- Job: first and last gear of a three-gear train in a robot's wrist. One design has to serve on the motor and on the reducer's input, so 600 a year are needed.
- Both shafts are alike: 22 mm, with a 6 mm key, a shoulder 8 mm from the mounting face (the motor's; on the reducer, too, all is measured from its plane), the end at 40 mm and a tapped M6 centre. A washer 28 across and 3 thick goes under the screw.
- Idler between them: module 2.5, 64 teeth, 20°, 120 mm from each shaft, with teeth from 22 to 48 mm above the mounting face.
- On the reducer the gear also carries the shaft in two 40 x 52 x 7 ball bearings, one on each side of the teeth. Their outer faces lie 13 and 49 mm from the mounting face.
- Peak torque 19 N m, reversing, in grease.

With 120 mm centres the tooth count is 2 × 120 / 2.5 − 64 = 32. The peak force is only 19 / 0.04 = 475 N, so teeth 16 wide are ample, and they stay inside the idler's width.

Two different gears would double the set-ups for a few minutes of grinding saved. Both therefore get the bearing journals, and on the motor these simply stay unused. The journals are ground to 40.01 for a press fit. Collars of 43.5 beside the teeth stop the inner rings and stay far below the tooth roots, so the hob runs out freely.

The end washer would stand out beyond the outer bearing, so it sits in a well 30 across and 8 deep. That leaves 5 mm of wall under the journal. The well's floor is 1 mm beyond the shaft's end, so the screw clamps the gear against the shoulder. The gear is turned, hobbed and broached in 16MnCr5, then case hardened; bore and journals are ground afterwards.

The model, in CadQuery:

```python
"""J5 gear."""

import math
import cadquery as cq

TIGHT = 0.02  # goes on the journal of a pressed bearing; this thin one gets half
KEY_PLAY = 0.08  # DIN 6885 keyways, D10

# motor shaft
SHAFT, SHAFT_TIP, KEY = 22, 40, (6, 2.8)
WASHER_D = 28
SHAFT_SHOULDER = 8
J5_BEARING = (40, 52, 7)  # 61808, one on each side of the teeth; they are pressed in before the reducer is fitted, and shoulders keep them there

# J5 gear
MODULE, TEETH = 2.5, 32
START, END = 24, 40
HUB_D, COLLAR_D = 36, 43.5
JOURNALS = ((12, 20), (42, 49))
JOURNAL_D = J5_BEARING[0] + TIGHT / 2
BACKLASH = 0.035  # of the module, off each tooth: 0.175 between this gear and the idler. A gear maker would grind the flanks after hardening; here only the seats are ground


def teeth(m, z):
    """Involute teeth, 20 degrees; a tooth lies on +x."""
    angle = math.radians(20)
    pitch = m * z / 2
    base, tip, root = pitch * math.cos(angle), pitch + m, pitch - 1.25 * m

    def half(r):
        lean = math.acos(min(1, base / r))
        return (math.pi / 2 - BACKLASH) / z + math.tan(angle) - angle - math.tan(lean) + lean

    def at(r, a):
        return r * math.cos(a), r * math.sin(a)

    foot = half(base)
    radii = [base + (tip - base) * (k / 5) ** 1.5 for k in range(6)]
    outline = cq.Workplane("XY", origin=(0, 0, START)).moveTo(*at(root, -foot))
    for k in range(z):
        mid = math.tau * k / z
        rise = [at(r, mid - half(r)) for r in radii]
        fall = [at(r, mid + half(r)) for r in radii[::-1]]
        outline = (
            outline.lineTo(*rise[0])
            .spline(rise[1:], includeCurrent=True)
            .threePointArc(at(tip, mid), fall[0])
            .spline(fall[1:], includeCurrent=True)
            .lineTo(*at(root, mid + foot))
            .threePointArc(at(root, mid + math.pi / z), at(root, mid + math.tau / z - foot))
        )
    return outline.close()


bore, sunk, well = SHAFT / 2, SHAFT_TIP + 1, WASHER_D / 2 + 1
hub, journal, collar = HUB_D / 2, JOURNAL_D / 2, COLLAR_D / 2
(a, b), (c, top) = JOURNALS

# hub with its bearing journals, bore and washer well: (radius, z)
blank = [
    (bore + 0.5, SHAFT_SHOULDER),
    (hub - 0.5, SHAFT_SHOULDER),
    (hub, SHAFT_SHOULDER + 0.5),
    (hub, a),
    (journal - 0.5, a),
    (journal, a + 0.5),
    (journal, b),
    (collar, b),
    (collar, c),
    (journal, c),
    (journal, top - 0.5),
    (journal - 0.5, top),
    (well, top),
    (well, sunk),
    (bore, sunk),
    (bore, SHAFT_SHOULDER + 0.5),
]
wheel = cq.Workplane("XZ").polyline(blank).close().revolve(360, (0, 0, 0), (0, 1, 0))

# toothed rim
rim = teeth(MODULE, TEETH).moveTo(0, 0).circle(hub).extrude(END - START)
wheel = wheel.union(rim)

# keyway
wide, deep = KEY  # DIN 6885
keyway = cq.Workplane("XY").box(bore + deep, wide + KEY_PLAY, sunk, centered=(False, True, False))

result = wheel.cut(keyway)
```
